A toothed belt runs along the outside of a robot's forearm at up to 5,000 rpm, and needs a cover against fingers and dust. The datum is the wrist axis on the forearm's flat side face. The face is bounded by arcs of R52 about the axis and R50 about a point 170 mm behind it, joined by tangents, and the cover should follow that outline. M4 threads, 8 mm deep, lie 47 mm ahead of the axis, 82 mm behind it at ±43 mm, and 213 mm behind it. The pulleys are 52 mm across, on the axis and 150 mm behind it; the rear shaft stands 30 mm out of the face. A motor plate, 68 x 90 x 5 mm, lies round that shaft. The cover is seen, is painted with the arm, and comes off to tension the belt. 150 a year.

The cover bears no load but must look right beside a painted casting and survive a knock. It is moulded in flame-retardant PC-ABS. The shape is a plain shell without undercuts, so an open-and-shut mould is enough.

It is 35 mm high with a 3 mm wall, which leaves 32 mm inside and 2 mm over the motor's shaft. The sides lean 1° to leave the mould. The top edge is rounded 11 mm outside and 8 mm inside, so the wall stays even round the bend.

The screws sit in notches open to the outside, on seats 4 mm thick at the rim. Short M4 screws then reach 6 mm into the arm, and no tall posts are needed, which would leave sink marks under the paint. Where the notches' walls meet the shell, the inside is filleted 1.5 mm.

The part in CadQuery (millimetres):

```python
"""Belt cover. The wrist axis stands at x = 480 and the forearm's side face is z = 0; the arm's front lies toward +x."""

import math
import cadquery as cq

CLEAR, HEAD = 4.5, 7  # M4, ISO 4762


def polar(r, angle, centre=(0, 0)):
    return centre[0] + r * math.cos(math.radians(angle)), centre[1] + r * math.sin(math.radians(angle))


FORE_L = 480

COVER_WALL, COVER_SEAT, MOULD_DRAFT = 3, 4, 1
COVER_FILLET = COVER_WALL / 2

FORK_REAR = 310
FORK_R = (50, 52)
FORK_BOLTS = [(267, 0), (398, -43), (398, 43), (FORE_L + 47, 0)]
ANGLES = [180, 270, 90, 0]  # the screws lie in notches that open toward these
HIGH, EDGE = 35, 11


def fork_outline(inset=0):
    """The outline of the forearm's side face, in x and y."""
    (a, b), run = [r - inset for r in FORK_R], FORE_L - FORK_REAR
    lean = math.degrees(math.acos((a - b) / run))
    rear, front = (FORK_REAR, 0), (FORE_L, 0)
    return (
        cq.Workplane("XY")
        .moveTo(*polar(a, lean, rear))
        .threePointArc((FORK_REAR - a, 0), polar(a, -lean, rear))
        .lineTo(*polar(b, -lean, front))
        .threePointArc((FORE_L + b, 0), polar(b, lean, front))
        .close()
    )


def notch(bolt, angle, wide, start):
    """The room for a screw's head, widening upward by the draft."""
    rise = HIGH + 1 - start
    grow = 2 * rise * math.tan(math.radians(MOULD_DRAFT / 2))
    x, y = polar(15, angle, bolt)
    return (
        cq.Workplane("XY", origin=(x, y, start))
        .slot2D(30 + wide, wide, angle)
        .workplane(offset=rise)
        .slot2D(30 + wide + grow, wide + grow, angle)
        .loft(ruled=True, combine=False)
    )


def creases(body):
    """The edges above the rim at which two faces meet at an angle."""
    faces = body.faces().vals()

    def sharp(edge):
        middle = edge.positionAt(0.5)
        normals = [f.normalAt(middle) for f in faces if any(e.isSame(edge) for e in f.Edges())]
        return math.degrees(normals[0].getAngle(normals[-1])) > 10

    return body.edges().filter(lambda edge: edge.Center().z > COVER_SEAT and sharp(edge))


def cover_body(inset=0):
    """The cover's outside, or with its wall as the inset the room under it."""
    wide = HEAD + 1.5 + 2 * inset
    body = (
        fork_outline(inset)
        .extrude(HIGH - inset, taper=MOULD_DRAFT)
        .faces(">Z")
        .edges()
        .fillet(EDGE - inset)
    )
    for bolt, angle in zip(FORK_BOLTS, ANGLES):
        body = body.cut(notch(bolt, angle, wide, 0 if inset else COVER_SEAT))
    if inset:
        body = creases(body).fillet(COVER_FILLET)
    return body


holes = cq.Workplane("XY").pushPoints(FORK_BOLTS).circle(CLEAR / 2).extrude(COVER_SEAT)

cover = cover_body().cut(cover_body(COVER_WALL)).cut(holes)

result = cover
```
